A disinfection robot carries 15 litres of dilute hydrogen peroxide or hypochlorous acid in a container that stands in a tray of 254 × 326 mm with 72 mm corners, under a plate 242 mm above the tray's floor. From the middle of its underside, pipes of 50, 40 and 12 mm enter the top at (50, -36), (0, 92) and (-60, 112) through lip seals, which need holes 8 mm larger than the pipe in a wall of 3 to 4 mm; an overflow spout at (45, 105) in the top and a drain spout at (-62, 72) in the bottom have 15 mm spigots and are to be welded in. Yearly need: 200.

Both liquids call for a plastic such as HDPE, which also welds well to the spouts. At 200 a year, rotational moulding gives a closed body without a seam to leak, from a fairly simple mould.

The body fills its room: 252 × 324 mm at the foot with 70 mm corners, 1 mm inside the tray all round, and 238 mm high, which leaves 4 mm under the plate for padding. Inside, about 708 cm² × 23.1 cm gives 16 litres, so 15 litres leave some air under the top.

The walls lean in by 1.5 degrees to leave the mould, which parts round the wide end. Edges of 15 mm let the powder build an even wall there. The wall is 3.5 mm, in the middle of what the seals grip.

The ports are cut afterwards, at 58, 48 and 20 mm for the seals and 15 mm for the spouts, so that they are round and true to size.

CAD program (build123d, mm):

```python
"""Tank."""

import math
from build123d import *

TAN = lambda a: math.tan(math.radians(a))
COLUMN_Y = 28
TANK_A, TANK_B, TANK_R, TANK_H, TANK_DRAFT, TANK_EDGE, TANK_WALL = 126, 162, 70, 238, 1.5, 15, 3.5
CHAMBER_Y = -8
OVERFLOW_X = 50
OVERFLOW_D = 50
FILL_D = 40
FILL_Y = COLUMN_Y + 92
SEAL_T = 4
DRAIN_AT = (-62, 100)
DRAIN_SPIGOT_D = 15
PROBE_AT = (-60, 112)
PROBE_D = 12
NIPPLE_AT = (45, 105)
TANK_PORTS = [((OVERFLOW_X, CHAMBER_Y - COLUMN_Y), OVERFLOW_D + 2 * SEAL_T), ((0, FILL_Y - COLUMN_Y), FILL_D + 2 * SEAL_T), (PROBE_AT, PROBE_D + 2 * SEAL_T), (NIPPLE_AT, DRAIN_SPIGOT_D)]
TANK_DRAIN = (DRAIN_AT[0], DRAIN_AT[1] - COLUMN_Y)


def tank_body(wall=0):
    with BuildPart() as body:
        for z in (wall, TANK_H - wall):
            inset = wall + z * TAN(TANK_DRAFT)
            with BuildSketch(Plane.XY.offset(z)):
                RectangleRounded(2 * (TANK_A - inset), 2 * (TANK_B - inset), TANK_R - inset)
        loft(ruled=True)
        fillet([e for e in body.edges() if e.bounding_box().size.Z < 0.01], TANK_EDGE - wall)
    return body.part


with BuildPart() as tank:
    add(tank_body())
    add(tank_body(TANK_WALL), mode=Mode.SUBTRACT)
    for (x, y), d in TANK_PORTS:
        with Locations((x, y, TANK_H)):
            Hole(d / 2, depth=2 * TANK_WALL)
    with Locations(TANK_DRAIN):
        Cylinder(DRAIN_SPIGOT_D / 2, 4 * TANK_WALL, mode=Mode.SUBTRACT)

result = tank.part
```
